A teaching robot's shoulder turns about a vertical axis on its base, and a fixed post on the base's top plate must end that turn before the cables inside are overtwisted, on 60 robots a year in dry classrooms. Measured from that axis and from the top face of the plate, which is 20 mm aluminium, the post stands at a radius of 96 mm, beside a fixed housing of 77 mm radius and under a turning platform 55.5 mm up; the platform carries a 16 mm steel dog at the same radius, whose lower end hangs 19.5 mm above the plate. At the two ends of the working travel the dog's centre is still 14° and 12° away from the post's, contact must follow within 5° more, at up to 90° a second with the arm outstretched and 1 kg on its flange, and the drive can then push with 231 N m.

At 96 mm the drive's 231 N m becomes 2.4 kN. I make the post 18 mm in diameter: it touches the 16 mm dog with their centres 17 mm apart, which is 10.2° on that circle, so contact comes 3.8° and 1.8° past the working ends.

A height of 44 mm overlaps the dog by 24.5 mm and stays 11.5 mm under the platform. The push acts about 32 mm up and puts 76 N m on the foot. Over its contact ring, 17 mm outside and 9 mm inside, that is about 170 MPa, so I choose stainless steel, turned from bar.

One M8 cap screw through the middle holds it, with its head sunk in a 14 mm counterbore that leaves a 2 mm wall. Against that push the foot stays shut only under about 28 kN of clamping, so the screw must be of class 12.9 and fully tightened, and the aluminium under the foot's edge may then dent. The outstretched arm, with some 2.4 kg m² about the axis, also brings about 3 J at 90° a second, and the drive's own parts, which spin 101 to 162 times as fast, bring at least 4 J more. Stopping these 7 J or more can load so stiff a post with more than 2.4 kN. Tests at full torque and at full speed must show whether post, screw and plate hold.

The part in CadQuery (millimetres):

```python
"""J1 stop post, for the shoulder's turn on the base. The origin lies on the post's own axis, at its foot on the plate; z runs up."""

import cadquery as cq

LEAD_IN = 0.5
HEAD_SINK = 0.4
CLEARANCE = {3: 3.4, 4: 4.5, 5: 5.5, 6: 6.6, 8: 9}
COUNTERBORE = {3: 6.2, 4: 7.6, 5: 9.2, 6: 10.6, 8: 14}

# A hard stop: a sleeve on a cap screw.
D = 18
HEIGHT = 44
THREAD = 8


result = (
    cq.Workplane("XY")
    .circle(D / 2)
    .extrude(HEIGHT)
    .faces("<Z or >Z")
    .edges()
    .chamfer(LEAD_IN)
    .faces(">Z")
    .workplane(origin=(0, 0, HEIGHT))
    .cboreHole(CLEARANCE[THREAD], COUNTERBORE[THREAD], THREAD + HEAD_SINK)
)
```
